- Black cover on a patrol robot's right flank, behind the wheel and below the side panel.
- Datum: the drum-shaped body's cross axis; x forward, y up, depth measured out from the robot's middle.
- Behind it: a plastic arch at depth 301, flat out to 456 from the axis and rounding inward beyond. It ends below at y = -25, and ahead at the wheel's opening, radius 242 about (0, 45). Three posts, 15.9 mm across and 20 long, are bonded inside the cover and stand on the arch at (-385, 107), (-385, 10) and (-275, 50), with screws that come through from behind.
- Above: a side panel, face at depth 324, whose lower edge runs 1 mm above a line through (0, 103) that rises 9 degrees toward the rear.
- Ahead: a round wheel cover, radius 212 about (0, 35).
- Rear limit: a tail lamp begins 477 from the axis. The body ends at y = -63.
- Knocks, sun and wheel spray. 200 a year.

With the posts ending at depth 321, a 3 mm skin brings the face to 324, flush with the panel above. ASA keeps its colour in the sun, and at 200 a year a forming tool is enough.

The skirt is a shallow tub. Its walls lean 6 degrees so that it leaves the tool; its corners are rounded to 11 mm and its front edge to 6 mm, so the sheet isn't drawn into sharp corners. It is formed on a riser and sawn off level. Along the upper edge the sawn rim stays 0.2 mm off the arch, and at the rear, where the arch rounds away, up to 1.6 mm. So the posts seat the skirt, as long as the saw leaves no spot over 0.2 mm proud; higher spots are sanded down before the skirt is screwed on.

The outline keeps 2 mm from the wheel cover and ends at radius 468, 9 mm short of the lamp. The lower rear corner is cut off by 35 × 48 mm, and a bead 190 mm long and 2 mm high runs below the upper edge.

The model, in FreeCAD:

```python
"""Right rear skirt."""

import math
import FreeCAD as App
import Part
from FreeCAD import Vector

WALL = 3  # formed ASA
DRUM_Z = 155
SKIRT_Z = 92  # lower edge of the body
EDGE_R = 6  # of formed corners
ARCH_Y = 301
FACE_Y = 324
PAD_H, PAD_SLOPE = 3, 35  # low beads and pads
SKIRT_R, SKIRT_DRAFT = 468, 6
SKIRT_CORNER_R = 11
SKIRT_SEAM_Z, SKIRT_SEAM_SLOPE = 258, 9  # at x = 0; it falls toward the front
SKIRT_CHAMFER = (35, 48)
SKIRT_BEAD = (-332, 20, 190, 14)  # x, below the seam, length, width
DISC_Z = 190
DISC_R = 212
BOND = 0.1
FAR = 2000


def cos(degrees):
    return math.cos(math.radians(degrees))


def tan(degrees):
    return math.tan(math.radians(degrees))


def on_side(x, z):
    """A place on the robot's side, seen from the drum's axis."""
    return Vector(x, z - DRUM_Z, 0)


def unit(vector):
    return vector / vector.Length


def arc(start, middle, end):
    return Part.Arc(start, middle, end).toShape()


def line(start, end):
    return Part.LineSegment(start, end).toShape()


def slot(length, radius, z):
    """A slot's outline; length is between the centres of its ends."""
    x = length / 2
    a, b = Vector(-x, -radius, z), Vector(x, -radius, z)
    c, d = Vector(x, radius, z), Vector(-x, radius, z)
    return Part.Wire([
        line(a, b),
        arc(b, Vector(x + radius, 0, z), c),
        line(c, d),
        arc(d, Vector(-x - radius, 0, z), a),
    ])


def round_top(solid, top, radius):
    """Fillet all edges of the flat top face."""
    edges = [e for e in solid.Edges if e.CenterOfMass.z > top - 0.01]
    return solid.makeFillet(radius, edges)


def pad(length, width, face_z, inset, height=PAD_H):
    """A low raised pad on a formed face; length and width are those of its foot."""
    z = face_z - inset
    foot_r = width / 2 - inset * tan(PAD_SLOPE / 2)
    top_r = foot_r - height * tan(90 - PAD_SLOPE)
    straight = length - width
    raised = Part.makeLoft([slot(straight, foot_r, z), slot(straight, top_r, z + height)], True, True)
    return round_top(raised, z + height, EDGE_R - inset)


def seam_place(drop=0):
    """The line between side panel and skirts."""
    return App.Placement(
        Vector(0, SKIRT_SEAM_Z - DRUM_Z - drop, 0),
        App.Rotation(Vector(0, 0, 1), -SKIRT_SEAM_SLOPE),
    )


def corner_centre(point, normal, centre, radius, side):
    """Centre of the fillet between a straight side and an arc.

    The side runs through point, its normal points out of the skirt;
    radius is that of the arc moved in by the fillet's radius.
    """
    distance = (point - centre).dot(normal) - SKIRT_CORNER_R
    along = Vector(-normal.y, normal.x, 0)
    return centre + normal * distance + along * (side * math.sqrt(radius**2 - distance**2))


def skirt_outline(z, inward):
    """The skirt's outline with rounded corners, moved in by inward."""
    low = SKIRT_Z - DRUM_Z
    disc, disc_r = on_side(0, DISC_Z), DISC_R + 2
    seam = seam_place()

    # outward normals of the straight sides
    up = seam.Rotation.multVec(Vector(0, 1, 0))
    down = Vector(0, -1, 0)
    slant = unit(Vector(-SKIRT_CHAMFER[1], -SKIRT_CHAMFER[0], 0))

    # centres of the corner fillets, clockwise from the lower end of the wheel cover
    chamfer_end = Vector(SKIRT_CHAMFER[0] - SKIRT_R, low, 0)
    outer_r, inner_r = SKIRT_R - SKIRT_CORNER_R, disc_r + SKIRT_CORNER_R
    c1 = corner_centre(chamfer_end, down, disc, inner_r, -1)
    c2 = chamfer_end - (down + slant) * (SKIRT_CORNER_R / (1 + down.dot(slant)))
    c3 = corner_centre(chamfer_end, slant, Vector(0, 0, 0), outer_r, -1)
    c4 = corner_centre(seam.Base, up, Vector(0, 0, 0), outer_r, 1)
    c5 = corner_centre(seam.Base, up, disc, inner_r, 1)

    corners = [
        (c1, unit(disc - c1), down),
        (c2, down, slant),
        (c3, slant, unit(c3)),
        (c4, unit(c4), up),
        (c5, up, unit(disc - c5)),
    ]
    r = SKIRT_CORNER_R - inward
    p = [(c + a * r, c + unit(a + b) * r, c + b * r) for c, a, b in corners]
    rim = unit(unit(c3) + unit(c4)) * (SKIRT_R - inward)
    cover = disc - unit(unit(disc - c5) + unit(disc - c1)) * (disc_r + inward)

    outline = Part.Wire([
        arc(*p[0]),
        line(p[0][2], p[1][0]),
        arc(*p[1]),
        line(p[1][2], p[2][0]),
        arc(*p[2]),
        arc(p[2][2], rim, p[3][0]),
        arc(*p[3]),
        line(p[3][2], p[4][0]),
        arc(*p[4]),
        arc(p[4][2], cover, p[0][0]),
    ])
    return outline.translated(Vector(0, 0, z))


def skirt_form(inset):
    """The rear skirt as a solid form."""
    shrink = inset / cos(SKIRT_DRAFT)
    top = FACE_Y - inset
    draft = (top - ARCH_Y) * tan(SKIRT_DRAFT)
    form = Part.makeLoft([skirt_outline(ARCH_Y, shrink), skirt_outline(top, shrink + draft)], True, True)
    form = round_top(form, top, EDGE_R - inset)

    x, drop, length, width = SKIRT_BEAD
    place = seam_place(drop + width / 2) * App.Placement(Vector(x, 0, 0), App.Rotation())
    bead = pad(length, width, FACE_Y, inset, PAD_H - 1).transformed(place.toMatrix())
    return form.fuse(bead).removeSplitter()


tub = skirt_form(0).cut(skirt_form(WALL))
# it stands on its bosses, not on its sawn rim
above = Part.makeBox(FAR, FAR, FAR, Vector(-FAR / 2, -FAR / 2, ARCH_Y + 2 * BOND))
tub = tub.common(above)

result = tub
Part.show(result)
```
